Three of these idlers pass torque from a motor's sun gear to a wheel's internal ring gear, so 12,000 are needed a year. The sun has 12 teeth with a profile shift of +0.3, the ring has 108 with its profile shifted 0.3 module inward, both are module 0.8 with a 20° pressure angle, and the planet's axis lies 24 mm from theirs. It turns on a drawn-cup needle bearing, 12 mm outside and 8 mm wide, between hardened thrust faces of 14 mm diameter set 9.9 mm apart; at peak each mesh carries 542 N, in grease, in both directions and at up to 575 rpm.

The ring and sun fix the count at (108 − 12) / 2 = 48 teeth. A shift of −0.3 balances the sun's and keeps the 24 mm centre distance.

I make the gear 9.5 mm wide, which uses the room between the thrust faces but for 0.2 mm of play on each side. Over that width, 542 N gives about 1,300 MPa of contact stress against the small sun. That calls for a hard case, so the steel is 16MnCr5, turned from bar, hobbed and case-hardened.

The bore and both faces are ground after hardening. The bore is 11.98 mm, 0.02 under the needle cup, which is pressed in. The body stays a plain disc, with 12 mm of metal between bore and tooth roots, so the hob can cut straight through.

CAD program (CadQuery, mm):

```python
"""Planet gear."""

import math
import cadquery as cq

PRESS = 0.02  # interference of the needle bearing's drawn cup
MODULE, PRESSURE_ANGLE, SHIFT, BACKLASH = 0.8, 20, 0.3, 0.04
PLANET_TEETH = 48
PLANET_W = 9.5
NEEDLE_OD = 12


def polar(radius, angle):
    return radius * math.cos(math.radians(angle)), radius * math.sin(math.radians(angle))


def tip_radius(teeth, shift):
    return MODULE * (teeth / 2 + 1 + shift)


def root_radius(teeth, shift):
    return MODULE * (teeth / 2 - 1.25 + shift)


def flank(teeth, shift, low, high, thinner, steps):
    """(radius, half angle of the tooth) along an involute."""
    alpha, pitch = math.radians(PRESSURE_ANGLE), MODULE * teeth / 2
    base = pitch * math.cos(alpha)
    at_base = (math.pi / 2 + 2 * shift * math.tan(alpha)) / teeth - thinner / 2 / pitch + math.tan(alpha) - alpha
    first, last = (math.sqrt(max(r / base, 1) ** 2 - 1) for r in (low, high))
    rolls = [first + (last - first) * k / steps for k in range(steps + 1)]
    return [(base * math.hypot(1, t), math.degrees(at_base - t + math.atan(t))) for t in rolls]


def toothed(teeth, side, root):
    """A wheel's outline from one flank, which is led down to the root circle radially."""
    (start, foot), (middle, half), (tip, land) = side
    wheel = cq.Workplane("XY").moveTo(*polar(root, -foot))
    for k in range(teeth):
        at = 360 * k / teeth
        wheel = (
            wheel.lineTo(*polar(start, at - foot))
            .threePointArc(polar(middle, at - half), polar(tip, at - land))
            .threePointArc(polar(tip, at), polar(tip, at + land))
            .threePointArc(polar(middle, at + half), polar(start, at + foot))
            .lineTo(*polar(root, at + foot))
            .threePointArc(polar(root, at + 180 / teeth), polar(root, at + 360 / teeth - foot))
        )
    return wheel.close()


def spur(teeth, shift):
    root = root_radius(teeth, shift)
    return toothed(teeth, flank(teeth, shift, root, tip_radius(teeth, shift), BACKLASH, 2), root)


PLANET_BORE = NEEDLE_OD - PRESS  # N6, for the drawn cup

planet = (
    spur(PLANET_TEETH, -SHIFT)
    .extrude(PLANET_W)
    .faces(">Z")
    .workplane(origin=(0, 0, PLANET_W))
    .hole(PLANET_BORE)
)
# both rims of the bore, the only edges centred on the axis
planet = planet.edges(cq.selectors.BoxSelector((-1, -1, -1), (1, 1, PLANET_W + 1))).chamfer(0.3)

result = planet
```
